- This piece joins a robot's forearm tube to the elbow casting, so that the tube can be taken off again.
- Datum: the casting's face, z toward the tube.
- Casting: socket Ø68, 16 mm deep, in a Ø84 boss. Twelve radial M5 screws come in from outside at z −8.
- Tube: aluminium, Ø75 outside, bored to Ø71 for 26 mm; it starts at z 2. It has a Ø4.1 cross hole 12 mm from its end, through one wall, which has to stand midway between two of the casting's screws.
- A twisted four-wire lead with its plug passes through the middle.
- Load: 150 N m of bending at the elbow's peak torque. Play here shows up at the tool, about 0.4 m further out.
- Dry hall, 50 a year.

Everything here is round and on one axis, so it is turned from 6061.

The spigot is Ø67.96, which leaves 0.04 mm of play in the socket. It is 15.5 mm long, so the collar seats on the casting's face before the spigot touches bottom. Bending asks 2 × 150 / (12 × 0.034) = 735 N of each M5 screw. The Ø54 bore leaves 7 mm of wall for their threads and passes the lead.

On the other side a plug laps 25 mm into the tube, with 0.06 mm all round for adhesive. Its bore widens to Ø65, since a 3 mm wall is enough beside the tube. A 45° cone joins the two bores.

A reamed Ø4 hole, 12 mm above the collar, takes a cross pin that clocks the tube while the glue is wet.

The model, in CadQuery:

```python
"""Forearm root."""

import cadquery as cq

FIT = 0.04
BOND = 0.06
DISH = 26
TUBE_LAP = 25
FORE_R, FORE_WALL, FORE_COLLAR = 37.5, 2.5, 2
SEAT_CUT = 0.5
FORE_SEAT = FORE_R - FORE_WALL + SEAT_CUT
SPIGOT, SOCKET = 34, 16
RING_M, RING_N = 5, 12  # the forearm's seam: 150 N m asks 735 N of a screw that grips with 1060
LINK_PIN = 4
LINK_PIN_AT = 12


def spread(n):
    """n even angles that straddle the x axis."""
    return [(k + 0.5) * 360 / n for k in range(n)]


FORE_BORE = DISH + 1
FORE_LAP_BORE = FORE_SEAT - 3

spigot_r = SPIGOT - FIT / 2
lap_r = FORE_SEAT - BOND
bottom = 0.5 - SOCKET
top = FORE_COLLAR + TUBE_LAP

section = [
    (FORE_BORE, bottom + 0.5),
    (FORE_BORE + 0.5, bottom),
    (spigot_r - 0.5, bottom),
    (spigot_r, bottom + 0.5),
    (spigot_r, 0),
    (FORE_R, 0),
    (FORE_R, FORE_COLLAR),
    (lap_r, FORE_COLLAR),
    (lap_r, top - 1),
    (lap_r - 1, top),
    (FORE_LAP_BORE, top),
    (FORE_LAP_BORE, FORE_LAP_BORE - FORE_BORE),
    (FORE_BORE, 0),
]
part = cq.Workplane("XZ").polyline(section).close().revolve(360, (0, 0, 0), (0, 1, 0))

# Spigot screws
screw_hole = (
    cq.Workplane("YZ", origin=(SPIGOT, 0, -SOCKET / 2))
    .circle(RING_M / 2)
    .extrude(-(SPIGOT - FORE_BORE + 0.5))
)
for angle in spread(RING_N):
    part = part.cut(screw_hole.rotate((0, 0, 0), (0, 0, 1), angle))

# Reamed in the same jig as the end piece's ring of screws.
pin_seat = (
    cq.Workplane("YZ", origin=(FORE_SEAT, 0, FORE_COLLAR + LINK_PIN_AT))
    .circle(LINK_PIN / 2)
    .extrude(-(FORE_SEAT - FORE_LAP_BORE + 1))
)
part = part.cut(pin_seat)

result = part
```
